- Holds the lower edge of an upright tablet in a desk robot. Datum: middle of the screen's lower edge; x to the robot's left, y back, z up.
- Tablet: 7 mm thick, 500 g. A charging plug, 12 x 7 mm, hangs 6.5 mm below its middle, and its cord leaves to the rear left. Tablet and plug lift out together.
- Tube behind: 20 mm square, front face at y = 26. An M4 bolt from the rear at z = 16 stands out 7 mm.
- Flat rest below at z = −8, mainly behind y = 23, x = ±15.
- Pads supplied: rubber 14 x 5 x 1 mm under the edge, foam 14 x 10 x 2 mm behind.
- A 3.5 mm cord runs down beside the tube at x = 17, y = 38 and needs guiding.
- Loads: 5 N down, and 1.3 N forward when the screen's top is pushed.
- It may hide 13 mm of glass over the middle 60 mm. Five a year.

The plug decides this shape. It needs a way down, back and to the left, so a 16 mm gap runs through floor and back wall. A single web on the right joins the tablet's channel to the saddle on the tube.

I sinter it in PA12 on its side, so that the lip bends along the layers. The lip is 50 mm wide, 6 mm thick and stands 11 mm over the glass edge. The channel is 7.4 mm wide, 0.4 more than the tablet. Ramps of 2 x 5 mm lead the edge in.

Each foam pad lies in a pocket tilted 7 degrees. Its upper edge is sunk behind the wall and cannot catch the tablet, while its lower edge presses the glass to the lip.

The saddle is 16 mm deep and 20.3 mm wide over the tube, and holds an M4 insert. Its underside sits on the rest, so the weight does not hang on the bolt. An open eye at its side takes the cord.

The part in CadQuery (millimetres):

```python
"""Lower clip."""

import cadquery as cq

PLAY = 0.15  # a side, where a printed pocket takes a part
LEAD_IN = 0.5
M4_INSERT = (5.6, 5.8)
BOLT_L = 30
SPINE_Y = 10
SPINE_W = 20
SPINE_SEAT = SPINE_W + 2 * PLAY
SPINE_FRONT = SPINE_Y - SPINE_W / 2
BRIDGE = (19, 12, 3)  # steel plate under a bolt's head; it bears on the tube's side walls
BOLT_HOLE = BOLT_L - BRIDGE[2] - SPINE_W + 1  # deep, beyond the tube
CORD_EYE = (17, 12)
TABLET_T = 7
TABLET_Y = -26
EDGE_GAP = 0.85
BACK_PAD = (14, 10, 2)
CLIP_W, CLIP_FLOOR, CLIP_LIP, CLIP_LIP_T, CLIP_BACK_H, CLIP_BOLT, CLIP_PAD_X = 50, 8, 11, 6, 23, 16, 16
CLIP_RAMP = (2, 5)
CLIP_FOAM_AT, CLIP_FOAM_TILT = (8.9, 6), 7  # the foam's upper edge is sunk behind the wall, and its lower edge presses the glass to the lip
CLIP_BACK_T, CLIP_ARCH, SADDLE_FOOT = 5, 2, 3
CHARGE_WAY_HALF, CHARGE_WAY_BACK, FINGER_WAY = 8, 18, 3.5
SADDLE_Y, SADDLE_HALF, SADDLE_DEPTH = SPINE_FRONT - TABLET_Y, 14, 16
LIP_PLAY = 0.4
SIDES = (-1, 1)


def block(x, y, z):
    """A box between the limits x, y and z."""
    return (
        cq.Workplane("XY")
        .box(x[1] - x[0], y[1] - y[0], z[1] - z[0], centered=False)
        .translate((x[0], y[0], z[0]))
    )


def both(half):
    return (-half, half)


def pocket(body, plane, width, length, depth):
    """A rectangular pocket below the plane, with a lead-in at its mouth."""
    room = cq.Workplane(plane).rect(width, length).extrude(-depth)
    mouth = (
        cq.Workplane(plane)
        .rect(width + 2 * LEAD_IN, length + 2 * LEAD_IN)
        .workplane(offset=-LEAD_IN)
        .rect(width, length)
        .loft()
    )
    return body.cut(room).cut(mouth)


def saddle(body, front, z, bolt_z):
    """Straddles the spine from the front; the bolt comes through the spine into its insert."""
    body = body.union(block(both(SADDLE_HALF), (front, SADDLE_Y + SADDLE_DEPTH), z))
    plane = cq.Plane(origin=(0, SADDLE_Y + SADDLE_DEPTH, sum(z) / 2), xDir=(1, 0, 0), normal=(0, 1, 0))
    body = pocket(body, plane, SPINE_SEAT, z[1] - z[0] + 2, SADDLE_DEPTH)
    body = body.cut(
        cq.Workplane("XZ", origin=(0, SADDLE_Y, bolt_z)).circle(M4_INSERT[0] / 2).extrude(BOLT_HOLE)
    )
    # an open eye for the camera's cord
    at = (CORD_EYE[0], CORD_EYE[1] - TABLET_Y, bolt_z)
    eye = (
        cq.Workplane("XY", origin=at)
        .circle(4)
        .circle(2)
        .extrude(3, both=True)
        .cut(cq.Workplane("XY", origin=at).box(5, 2.8, 6, centered=(False, True, True)))
    )
    return body.union(eye)


back, half = TABLET_T + LIP_PLAY, CLIP_W / 2 - 2
rear, foot = back + CLIP_BACK_T, SADDLE_Y - SADDLE_FOOT

p = (
    cq.Workplane("XZ", origin=(0, 0, (CLIP_LIP - CLIP_FLOOR) / 2))
    .rect(CLIP_W, CLIP_LIP + CLIP_FLOOR)
    .extrude(CLIP_LIP_T)
    .edges("|Y")
    .fillet(2)
    .faces("<Y")
    .edges()
    .fillet(1)
    .union(block(both(half), (0, rear), (-CLIP_FLOOR, -EDGE_GAP)))
    .union(block(both(half), (back, rear), (-EDGE_GAP, CLIP_BACK_H)))
    .union(block(both(SADDLE_HALF), (foot, SADDLE_Y + SADDLE_DEPTH), (-CLIP_FLOOR, CLIP_ARCH)))
    .cut(block(both(SPINE_SEAT / 2), (SADDLE_Y, SADDLE_Y + SPINE_W), (-CLIP_FLOOR, CLIP_ARCH)))
)
p = saddle(p, CHARGE_WAY_BACK, (CLIP_ARCH, CLIP_BACK_H), CLIP_BOLT)

# one web, on the right, joins channel and saddle: the way of the charging plug and its cord is open above, below and to the left
p = (
    p.union(block((-half, -CHARGE_WAY_HALF), (rear, SADDLE_Y), (-CLIP_FLOOR, CLIP_BACK_H)))
    .cut(block(both(CHARGE_WAY_HALF), (0, rear), (-CLIP_FLOOR, CLIP_BACK_H)))
    .cut(block((0, half), (0, rear), (-CLIP_FLOOR, FINGER_WAY - CLIP_FLOOR)))
)

ramps = (
    cq.Workplane("YZ")
    .polyline([(0, CLIP_LIP - CLIP_RAMP[1]), (0, CLIP_LIP), (-CLIP_RAMP[0], CLIP_LIP)])
    .close()
    .polyline([(back, CLIP_BACK_H - CLIP_RAMP[1]), (back + CLIP_RAMP[0], CLIP_BACK_H), (back, CLIP_BACK_H)])
    .close()
    .extrude(CLIP_W / 2, both=True)
)
p = p.cut(ramps)

foam_seat = (
    cq.Workplane("XY")
    .box(BACK_PAD[0] + 4, BACK_PAD[1] + 2 * PLAY, 2 * BACK_PAD[2], centered=(True, True, False))
    .rotate((0, 0, 0), (1, 0, 0), 90 - CLIP_FOAM_TILT)
)
for side in SIDES:
    p = p.cut(foam_seat.translate((side * CLIP_PAD_X, *CLIP_FOAM_AT)))

result = p
```
